A tailless drone needs a fin on each wingtip to keep it straight. Please design the left one, 1,500 a year.

It stands on a ledge moulded into the foam wingtip. Take the ledge's front end as datum, x aft along it. The ledge is flat and 8 mm wide, with a low wall on its inboard side, and the tip's trailing edge is at x 225. The fin is bonded there.

I want at least 65 cm² of side area, most of it far aft, where it has the longest lever. At 25 m/s in a full sideslip expect about 3 N on it. The wings lie on each other in a backpack, so stay below 70 mm in height. It will be knocked by grass and by hands.

With the area wanted aft, the fin is a wedge in side view: 7 mm high at the front and about 58 at the rear, over a foot 225 mm long. The rear edge rakes back 13 degrees. That gives about 75 cm².

I mould it in foam of 150 g a litre, so it weighs about 9 g and gives way when knocked. It leans outward 19 degrees and is 8 mm thick at the foot and 6.5 at the top.

The foot fills the ledge, so 225 x 8 mm of glue carries the load. With 3 N acting some 20 mm up, the mean bending stress at the foot is 60 N mm / 2,400 mm³, 0.025 MPa. At the rear, where the fin is tallest, each millimetre of foot carries about 0.68 N mm on 10.7 mm³, so about 0.06 MPa, which is very little even for foam. The underside is 0.1 mm lower along its middle than at its edges.

The model, in build123d:

```python
"""Left fin."""

import math
from build123d import *

FIN_FOOT, FIN_LENGTH, FIN_HEIGHT, FIN_RAKE, FIN_LEAN, FIN_THICK = 8, 225, 56, 13, 19, 6.5


def slope(degrees):
    return math.tan(math.radians(degrees))


def fin_sections():
    """Front and rear section of the fin: outer foot, outer shoulder, ridge, inner shoulder, knee, inner foot, keel."""
    top, inner = FIN_HEIGHT * slope(FIN_LEAN), -FIN_FOOT
    front = [(0, 0.1), (0.7, 2.5), (-4.5, 7), (inner + 0.6, 6.8), (inner, 6), (inner, 0.1), (inner / 2, 0)]
    rear = [(0, 0.1), (top, FIN_HEIGHT), (top - FIN_THICK / 3, FIN_HEIGHT + 2.2), (top - FIN_THICK, FIN_HEIGHT + 1), (inner, 4), (inner, 0.1), (inner / 2, 0)]
    return [Vector(0, y, z) for y, z in front], [Vector(FIN_LENGTH + z * slope(FIN_RAKE), y, z) for y, z in rear]


def make_right_fin():
    with BuildPart() as fin:
        add(Solid.make_loft([Wire.make_polygon(section) for section in fin_sections()], ruled=True))
    return fin.part


make = make_right_fin

with BuildPart() as piece:
    add(make())
    mirror(about=Plane.XZ, mode=Mode.REPLACE)

result = piece.part
```
